Across a drone's fuselage, just ahead of its parachute, stands a bulkhead that carries the parachute's latch and takes the landing skid's load. It fills the body's inside, from 110 mm below the wing's chord plane to about 162 above. From the centre line on that plane, it meets a keel 24 mm wide whose top is at -92; two longerons 12 mm square, 82 out and 26 down; cables and a hose 108 out to the right; and a floor's tab, 40 × 4 mm, 36 to the left and 27 up. A standard servo (pocket 41 × 21, holes on 48 × 10) has its output 32 to the right and 88 up, with its case downward. Four M3 screws for the bolt's guides lie 10 and 72 to the right, 83 and 109 up. The parachute's lid rests on about the middle 150 mm of the frame's top edge, and has to lift off. The keel pushes up with 2 kN. One per aircraft, 120 a year.

Everything here is an opening in a flat sheet, so the frame is laser-cut from 4 mm plywood and bonded into the shells. The edge under the lid gets no glue, which could shut the parachute in.

The landing decides the lower half. A window of 136 × 56 mm leaves a bar 45 mm deep over the keel. With its ends held, the bar sees 2 kN × 136 mm / 8 = 34 N m. On 4 × 45² / 6 = 1,350 mm³ that is 25 MPa, against about 40 for the plywood. The keel bears on 24 × 4 mm, at 21 MPa, which can dent the ash.

The keel's notch is open below, so the frame drops over it. The longerons pass through closed holes with 0.3 mm of play, and cables and hose through a 26 mm one, which has a twin on the left.

The servo's pocket stands upright, and the guides' holes are cut in the same pass, so servo and bolt line up without a jig. Two more round holes, of 72 and 44 mm, open the upper half.

CAD program (build123d, mm):

```python
"""Latch frame. The bar under its window takes the skid's load from the keel."""

import math
from bisect import bisect
from functools import cache
from itertools import accumulate
from build123d import *

HALF_SPAN = 1100
TRAIL_X = 2080
ROOT_Y = 364
BODY_WALL = {1: 2, -1: 1.6}
WING_WALL = 1.5
BELLY = 112
BODY_ROWS = [  # x, half width, crown, keel, fullness
    (0, 0, 0, 0, 2), (15, 22, 23, 20, 2), (50, 39, 41, 37, 2), (125, 63, 64, 60, 2), (260, 91, 91, 86, 2.05), (420, 112, 114, 100, 2.15),
    (620, 134, 139, 109, 2.25), (880, 151, 161, BELLY, 2.3), (1100, 153, 171, BELLY, 2.3), (1350, 151, 176, BELLY, 2.3),
    (1590, 137, 170, BELLY, 2.45), (1700, 125, 158, 106, 2.8), (1850, 110, 139, 86, 4), (TRAIL_X, 100, 122, 56, 4.5)]
LEAD_ROWS = [  # y, x of the leading edge
    (0, 880), (100, 930), (140, 970), (180, 1032), (233, 1112), (300, 1191), (375, 1264), (460, 1327), (700, 1498), (980, 1699),
    (1040, 1746), (1075, 1785), (HALF_SPAN, 1832)]
THICKNESS = 0.07
BLEND, FLARE, FLARE_X, FLARE_REACH = 120, 8, 1500, 35  # root fillet
GLUE = 0.1
PLAY = 0.3
PLY = 4
LATCH_X = 945
LONGERON, LONGERON_Y, LONGERON_Z = 12, 82, -26
KEEL_W = 24
KEEL_H = 18
KEEL_Z = -BELLY + BODY_WALL[-1] + 0.45
FLOOR_Z = 25
FLOOR_TAB = 40
FLOOR_TAB_Y = -36
LOOM_Y = 108
LOOM_D = 26
STUB_RIB_Y = ROOT_Y - 12
SERVO_POCKET, SERVO_HOLES, SERVO_OFFSET = (41, 21), (48, 10), 10
LATCH_Y = 32
LATCH_Z = 88
CRANK_PIN_D = 6
BOLT_Y = LATCH_Y + CRANK_PIN_D / 2
BOLT_Z = LATCH_Z + 8
BOLT_SPRING_L = 30
BOLT_HUB = 21
BOLT_FLANGE = 3
GUIDE_T = 8
GUIDE_SCREW = 13
GUIDE_Y = (BOLT_Y - BOLT_HUB - GUIDE_T / 2, BOLT_Y + BOLT_FLANGE + BOLT_SPRING_L + GUIDE_T / 2)
GUIDE_SPOTS = [(y, BOLT_Z + s * GUIDE_SCREW) for y in GUIDE_Y for s in (-1, 1)]


def curve(rows, at):
    """The values at one station, on curves that pass through the rows and never overshoot them."""
    k = min(max(bisect([r[0] for r in rows], at) - 1, 0), len(rows) - 2)
    step = rows[k + 1][0] - rows[k][0]
    t, out = (at - rows[k][0]) / step, []
    for i in range(1, len(rows[0])):
        before, rate, after = ((rows[j + 1][i] - rows[j][i]) / (rows[j + 1][0] - rows[j][0]) for j in (max(k - 1, 0), k, min(k + 1, len(rows) - 2)))
        p, q = (2 * rate * r / (rate + r) if rate * r > 0 else 0 for r in (before, after))
        out.append((1 + 2 * t) * (1 - t) ** 2 * rows[k][i] + t * t * (3 - 2 * t) * rows[k + 1][i] + t * (1 - t) * step * ((1 - t) * p - t * q))
    return out


@cache
def lead_x(y):
    return curve(LEAD_ROWS, abs(y))[0]


def naca(f):
    """Half thickness of the symmetric four-digit section, as a share of the chord."""
    return 5 * THICKNESS * (0.2969 * math.sqrt(max(f, 0)) - 0.126 * f - 0.3516 * f**2 + 0.2843 * f**3 - 0.1036 * f**4)


def wing_z(x, y):
    """Height of the wing's outer face."""
    aft, chord = max(x - lead_x(y), 0), TRAIL_X - lead_x(y)
    return chord * naca(aft / chord) + (WING_WALL - 0.3) * math.sqrt(1 - math.exp(-aft / 4))


def hull_sizes(x):
    return curve([(math.sqrt(r[0]), *r[1:]) for r in BODY_ROWS], math.sqrt(x))


@cache
def body_line(x, side, count=37):
    """A quarter of the body's outer section as (y, z), from the crown (side 1) or keel (side -1) over the root fillet to the edge."""
    half, top, bottom, full = hull_sizes(x)
    high, full = (top, full) if side > 0 else (bottom, 2 + (full - 2) ** 2 / 4)
    hull = lambda a: (abs(math.sin(a) / half) ** full + abs(math.cos(a) / high) ** full) ** (-1 / full)
    polar = [(a, hull(a)) for a in (math.pi / 2 * k / 800 for k in range(801))]
    if x > LEAD_ROWS[0][1] + 5:
        low, edge = 0, HALF_SPAN
        for _ in range(40):
            low, edge = ((low + edge) / 2, edge) if lead_x((low + edge) / 2) < x else (low, (low + edge) / 2)
        end = min(edge, ROOT_Y + 50 * math.tanh(max(edge - ROOT_Y, 0) / 50))
        flare = FLARE * math.sin(max(x - FLARE_X, 0) / (TRAIL_X - FLARE_X) * math.pi / 2) ** 2
        polar = []
        for y in (end * math.sin(math.pi / 2 * k / 800) ** 2 for k in range(801)):
            z = wing_z(x, y) + flare * (1 - math.tanh((y - half) / FLARE_REACH))
            a, r = math.atan2(y, z), math.hypot(y, z)
            polar.append((a, max(r, hull(a)) + math.sin(a) ** 2 * max(BLEND - abs(r - hull(a)), 0) ** 3 / (6 * BLEND**2)))
    line = [(r * math.sin(a), r * math.cos(a)) for a, r in polar]
    run = [0, *accumulate(math.dist(a, b) * (0.65 - 0.35 * math.tanh((a[0] - 200) / 50)) for a, b in zip(line, line[1:]))]
    spots = [run[-1] * (0.06 * k / (count - 1) + 0.94 * math.sin(math.pi / 2 * k / (count - 1))) for k in range(count)]
    found = [(min(bisect(run, s), len(line) - 1), s) for s in spots]
    return [tuple(a + (b - a) * (s - run[i - 1]) / (run[i] - run[i - 1]) for a, b in zip(line[i - 1], line[i])) for i, s in found]


def normals(line):
    """The unit normal to the right of a line, at each of its points."""
    pairs = [(line[max(k - 1, 0)], line[min(k + 1, len(line) - 1)]) for k in range(len(line))]
    return [((b[1] - a[1]) / math.dist(a, b), (a[0] - b[0]) / math.dist(a, b)) for a, b in pairs]


def walled(line, beside, step, wall):
    """A section moved to its right by a wall's thickness; beside is the same section one step further along the loft."""
    depths = [wall * math.hypot(1, ((q[0] - p[0]) * u + (q[1] - p[1]) * v) / step) for p, q, (u, v) in zip(line, beside, normals(line))]
    return [(p[0] + u * d, p[1] + v * d) for p, d, (u, v) in zip(line, depths, normals(line))]


def whole(line):
    """A half line that starts on the centre plane, with its mirror image before it."""
    return [*((-y, z) for y, z in line[:0:-1]), *line]


def body_arch(x, side, depth=0):
    """Half of the body's section from left to right, at a depth under its outer face; both ends run on a little."""
    line = walled(whole(body_line(x, side)), whole(body_line(x + 0.5, side)), 0.5, depth)
    a, b = body_line(x, side)[-2:]
    y, z = (p + 1.2 * (v - u) / math.dist(a, b) for p, u, v in zip(line[-1], a, b))
    return [(-y, z), *line, (y, z)]


def spline(points):
    return Edge.make_spline([Vector(p) for p in points], parameters=list(range(len(points))))


def band(outer, inner):
    """A closed wire of two curves that run the same way."""
    return Wire([spline(outer), Edge.make_line(outer[-1], inner[-1]), spline(inner[::-1]), Edge.make_line(inner[0], outer[0])])


def frame_face(x, thick, reach=STUB_RIB_Y, under=0):
    """The inside of the body where a frame stands, as a face in (y, z)."""
    arches = []
    for side in (1, -1):
        front, rear = (body_arch(at, side, BODY_WALL[side] + under + GLUE)[2:-2] for at in (x, x + thick))
        shifts = [max((q[0] - p[0]) * u + (q[1] - p[1]) * v, 0) for p, q, (u, v) in zip(front, rear, normals(front))]
        arches.append([(p[0] + u * s, side * (p[1] + v * s)) for p, s, (u, v) in zip(front, shifts, normals(front))])
    return Face(band(*arches)) & Face(Wire.make_polygon([(-reach, -400), (reach, -400), (reach, 400), (-reach, 400)]))


def longeron_holes():
    with BuildSketch() as sketch:
        with Locations([(s * LONGERON_Y, LONGERON_Z) for s in (-1, 1)]):
            Rectangle(LONGERON + PLAY, LONGERON + PLAY)
    return sketch.sketch


def loom_holes():
    with BuildSketch() as sketch:
        with Locations([(s * LOOM_Y, 0) for s in (-1, 1)]):
            Circle(LOOM_D / 2)
    return sketch.sketch


def keel_notch():
    with BuildSketch() as sketch:
        with Locations((0, KEEL_Z)):
            Rectangle(KEEL_W + PLAY, 2 * KEEL_H + PLAY)
    return sketch.sketch


def servo_cutout():
    """About the output shaft, with the case toward -x."""
    with BuildSketch() as sketch:
        with Locations((-SERVO_OFFSET, 0)):
            Rectangle(*SERVO_POCKET)
            with GridLocations(*SERVO_HOLES, 2, 2):
                Circle(1.6)
    return sketch.sketch


with BuildPart() as part:
    with BuildSketch():
        add(frame_face(LATCH_X, PLY))
        with Locations((0, -19)):
            RectangleRounded(136, 56, 25, mode=Mode.SUBTRACT)
        with Locations((FLOOR_TAB_Y, FLOOR_Z + PLY / 2)):
            Rectangle(FLOOR_TAB + 0.4, PLY + 0.4, mode=Mode.SUBTRACT)
        with Locations((-58, 82)):
            Circle(36, mode=Mode.SUBTRACT)
        with Locations((92, 52)):
            Circle(22, mode=Mode.SUBTRACT)
        with Locations(GUIDE_SPOTS):
            Circle(1.6, mode=Mode.SUBTRACT)
        with Locations(Location((LATCH_Y, LATCH_Z), 90)):
            add(servo_cutout(), mode=Mode.SUBTRACT)
        add([longeron_holes(), loom_holes(), keel_notch()], mode=Mode.SUBTRACT)
    extrude(amount=PLY)

result = part.part
```
